- Top lid of a cleaning robot; it covers two tank mouths and is opened by hand for filling.
- Datum: middle of the hinge axis, y forward, z up.
- The rim it closes on lies at z −21. It is 466 mm wide and reaches 428 mm forward, with a rounded front.
- Tank caps stand up to z −19.
- A fixed, domed cover continues the shape behind, its edge 17 mm forward of the axis.
- The hinge plate's top is at z 4, with four 4.5 mm holes at x ±48, y 42 and 116. The plate swings with the lid and adds 0.3 N m.
- It opens 90 degrees. The hinges hold 4.8 N m by friction.
- Water is spilt on it, indoors. A tray beneath catches what runs in at the seam, and drains it.
- 2,000 a year.

The lid must shed water and stay where the hand leaves it. It is a dome about 42 mm high over the rim, so water runs off and the tank caps fit beneath. Behind the crown it runs to the rear seam, and from there into the drained tray.

At 2,000 a year a mould is justified for a double-curved shell. ABS, 3 mm thick, weighs about 0.55 kg with its centre some 0.21 m from the hinge. That is 1.1 N m, and 1.4 N m with the hinge plate, well within the hinges' 4.8 N m.

Four bosses grow from the inside down to the hinge plate and take thread-forming screws, so no screw shows on top. They widen toward the shell for draft. To hold the screws their walls are about 2.6 mm thick at the root, where 60% of the shell, 1.8 mm, is the rule against sink marks in the painted top. So a groove 1 mm deep and 2 mm wide runs round each root in the shell's inside, and the pilot holes end 0.5 mm inside the shell, about 14 mm deep in the front two bosses and 10.5 mm in the rear two. The largest ball that fits into a root is then 3.1 mm across, against 3.3 mm for a 1.8 mm wall on a plain shell. Without the groove, and with holes that end at the shell, it would be 3.6 mm; holes only 10 mm deep would leave the front two solid for their last 3 mm, and the ball over 6 mm.

The rear edge ends 19 mm forward of the axis, leaving a 2 mm seam. A bevel 1.5 mm wide and 1.2 mm deep under that edge lets it swing past the fixed cover. A notch in the front rim, 64 mm wide and 7 mm high, gives fingers a hold. The outside is painted.

The model, in CadQuery:

```python
"""Lid. z is the height over the floor, and forward is -y; the brief's datum, the hinge axis, lies at y 136, z 529."""

import math
import cadquery as cq

WALL = 3  # moulded covers
COVE = WALL / 2  # radius of the inside corners between their walls
RIM_Z = 508
SEAM_Y = 66  # where the front and rear halves of the rim's outline meet, its widest place
TOP_HALF = 233
SIDE_DRAFT = 0.014  # the flanks close in from the seam, for the moulds
NOSE_ROUND, TAIL_ROUND, TAIL_FULL = 2.15, 2.6, 4.6
LID_Y = 118  # lid to top cover
DOME = [(517, 0.975), (526, 0.86), (535, 0.70), (543, 0.50), (548, 0.30), (550.5, 0.08)]  # height, share of the rim's size
CROWN_Y = -25
NOTCH = (64, 7)  # finger notch in the lid's rim


def half_plan(half, end, across, along, z, steps=22):
    """A full oval from the left end of the seam round the nose or tail to its right end."""
    turns = [k * math.pi / 1200 for k in range(1201)]
    reach = [abs(math.sin(t)) ** (2 / along) if 0 < k < 1200 else 0 for k, t in enumerate(turns)]
    fine = [
        cq.Vector(
            (half - SIDE_DRAFT * abs(end - SEAM_Y) * r) * math.copysign(abs(math.cos(t)) ** (2 / across), math.cos(t)),
            SEAM_Y + (end - SEAM_Y) * r,
            z,
        )
        for t, r in zip(turns, reach)
    ]
    run = [0]
    for a, b in zip(fine, fine[1:]):
        run.append(run[-1] + (b - a).Length)
    stops = [run[-1] * k / steps for k in range(1, steps)]
    spots = [(max(i for i, length in enumerate(run) if length <= s), s) for s in stops]
    points = [fine[0], *(fine[i] + (fine[i + 1] - fine[i]) * ((s - run[i]) / (run[i + 1] - run[i])) for i, s in spots), fine[-1]]
    ways = [cq.Vector(-SIDE_DRAFT, way * math.copysign(1, end - SEAM_Y), 0).normalized() * (run[-1] / steps) for way in (1, -1)]
    return cq.Edge.makeSpline(points, tangents=ways, parameters=list(range(steps + 1)), scale=False)


def plan(z, half, nose, tail, full):
    return cq.Wire.assembleEdges([half_plan(half, nose, NOSE_ROUND, full, z), half_plan(half, tail, TAIL_ROUND, TAIL_FULL, z, 18)])


def block(x, y, z):
    """A block between the given pairs of coordinates."""
    return cq.Workplane(origin=(x[0], y[0], z[0])).box(x[1] - x[0], y[1] - y[0], z[1] - z[0], centered=False)


def rod(d, start, length, d_end):
    """A cone upward from start."""
    return cq.Workplane(obj=cq.Solid.makeCone(d / 2, d_end / 2, length, cq.Vector(*start)))


def boss(start, length, d=8.0):
    """A screw boss that grows with draft from its free end into the wall."""
    return rod(d, start, length, d + length * 0.035)


def pilot(start, length, d=3.3):
    return rod(d, start, length, d - length * 0.018)


RIM_PLAN = (TOP_HALF + 0.5, -293, 286, 4.1)
HINGE_TOP = 533
LID_RELIEF = (1.5, 1.2)  # width and depth of the bevel under the lid's rear edge, which lets it swing clear of the top cover
LID_BOSSES = [(x, y) for x in (-48, 48) for y in (20, 94)]
ROOT_GROOVE = 1  # depth of the groove in the shell's inside round each boss, against sink marks


def rim_plan(z, share, inset):
    half, nose, tail, full = RIM_PLAN
    edge = plan(z, half - inset, nose + inset, tail - inset, full)
    return edge.transformGeometry(cq.Matrix([[share, 0, 0, 0], [0, share, 0, CROWN_Y * (1 - share)], [0, 0, 1, 0], [0, 0, 0, 1]]))


def dome(inset=0.0):
    rings = [rim_plan(z - inset * (1 if k else 0.7), share, inset * (0.7 if k == 0 else 0.3)) for k, (z, share) in enumerate(DOME)]
    rim = cq.Solid.makeLoft([rim_plan(RIM_Z - 4 - inset, 1.008, inset), rings[0]], True)
    return cq.Workplane(obj=rim).union(cq.Workplane(obj=cq.Solid.makeLoft(rings)))


def under_rim(edge):
    """The crease inside the dome."""
    return abs(edge.Center().z - DOME[0][0] + 0.7 * WALL) < 0.1


def finger_notch():
    w, h = NOTCH
    r = (w * w / 4 + h * h) / (2 * h)
    return cq.Workplane("XZ", origin=(0, -330, RIM_Z + h - r)).circle(r).extrude(-50)


def lid_bevel():
    """Under the lid's rear edge. It starts below the wall, and runs out behind the edge."""
    wide, deep = LID_RELIEF
    rests = [
        dome(WALL - up).intersect(block((-260, 260), (LID_Y - 1 - wide + up * wide / deep, 320), (RIM_Z - 1, 560)))
        for up in (-0.6, deep + 0.2)
    ]
    return cq.Workplane(obj=cq.Solid.makeLoft([rest.faces("<Y").val().outerWire() for rest in rests], True))


lid = (
    dome()
    .cut(dome(WALL).edges().filter(under_rim).fillet(COVE))
    .intersect(block((-260, 260), (-320, LID_Y - 1), (RIM_Z, 560)))
    .cut(lid_bevel())
    .cut(finger_notch())
)

groove_dome = dome(WALL - ROOT_GROOVE)
boss_dome = dome(WALL / 2)
pilot_dome = dome(WALL - ROOT_GROOVE / 2)
for x, y in LID_BOSSES:
    start = (x, y, HINGE_TOP)
    lid = (
        lid.cut(rod(13, start, 20, 12).intersect(groove_dome))  # the boss fills its middle
        .union(boss(start, 20).intersect(boss_dome))
        .cut(pilot(start, 20).intersect(pilot_dome))  # ends just inside the shell
    )

result = lid
```
